Two thin bars cross the suction mouth of a robot vacuum, to keep carpet and cords from being drawn into its roller. Design one bar.

Datum: the middle of the mouth, level with the underside of the guard round it; heights upward.

- The mouth is 30 mm from front to back.
- The guard has bosses 3.2 mm across at 18 mm in front and behind, which end at height 4.7. Holes and grooves in it will follow the bar.
- The bar must not hang below the guard.
- The roller's core, 24 mm across, turns with its axis at height 14. Its rubbery blades, cut down to stumps 0.6 mm high on the core, leave a path 3.4 mm wide for the bar; its soft bristles leave one that narrows to 1.3 mm at their tips.
- A caught cord can press on the middle with 5.5 N.
- It must never come loose. Hair, dust and damp.
- 600,000 a year.

Between the guard's underside and the roller's core there are only 2 mm, so the bar is a 1 mm wire, which leaves 1 mm to the core and 0.4 mm to the stumps of the blades.

Under 5.5 N on a 30 mm span the wire sees 5.5 × 30 / 4 / 0.098 = 420 MPa and bends by about 0.33 mm. It stays off the core and, by 0.07 mm, off the stumps, which are soft if it does touch them; but the stress asks for hard-drawn stainless steel 304; annealed wire would stay bent.

It is shaped as a staple, with legs 36 mm apart, bent on a radius of 1.5 mm. The legs pass up through the bosses, and their ends are peened into heads 1.7 mm across and 0.4 mm high. That holds the wire for good without glue or another part, and a pull from below only draws the heads tighter on their bosses.

The model, in FreeCAD:

```python
"""Guard wire. A staple. Its legs pass through the guard, and their ends are then peened over.
z = 0 is the axis of the bar, 0.5 above the guard's underside."""

import FreeCAD as App
import Part
from FreeCAD import Vector

WIRE_D = 1
WIRE_SPAN, WIRE_LEG, WIRE_BEND, WIRE_HEAD = 36, 4.2, 1.5, (1.7, 0.4)

WIRE_BLANK_LEG = WIRE_LEG + WIRE_HEAD[1] * (WIRE_HEAD[0] / WIRE_D) ** 2
peened = True

half, (head_d, head_h) = WIRE_SPAN / 2, WIRE_HEAD
leg = WIRE_LEG if peened else WIRE_BLANK_LEG

wire = Part.makeCylinder(WIRE_D / 2, WIRE_SPAN - 2 * WIRE_BEND, Vector(0, -half + WIRE_BEND, 0), Vector(0, 1, 0))
parts = []
for side in (-1, 1):
    y = side * half
    circle = Part.Circle(Vector(0, y, WIRE_BEND), Vector(0, 0, -1), WIRE_D / 2)
    disc = Part.Face(Part.Wire(circle.toShape()))
    parts.append(disc.revolve(Vector(0, side * (half - WIRE_BEND), WIRE_BEND), Vector(-side, 0, 0), 90))
    parts.append(Part.makeCylinder(WIRE_D / 2, leg - WIRE_BEND, Vector(0, y, WIRE_BEND)))
    if peened:
        parts.append(Part.makeCylinder(head_d / 2, head_h, Vector(0, y, leg)))

result = wire.multiFuse(parts).removeSplitter()
Part.show(result)
```
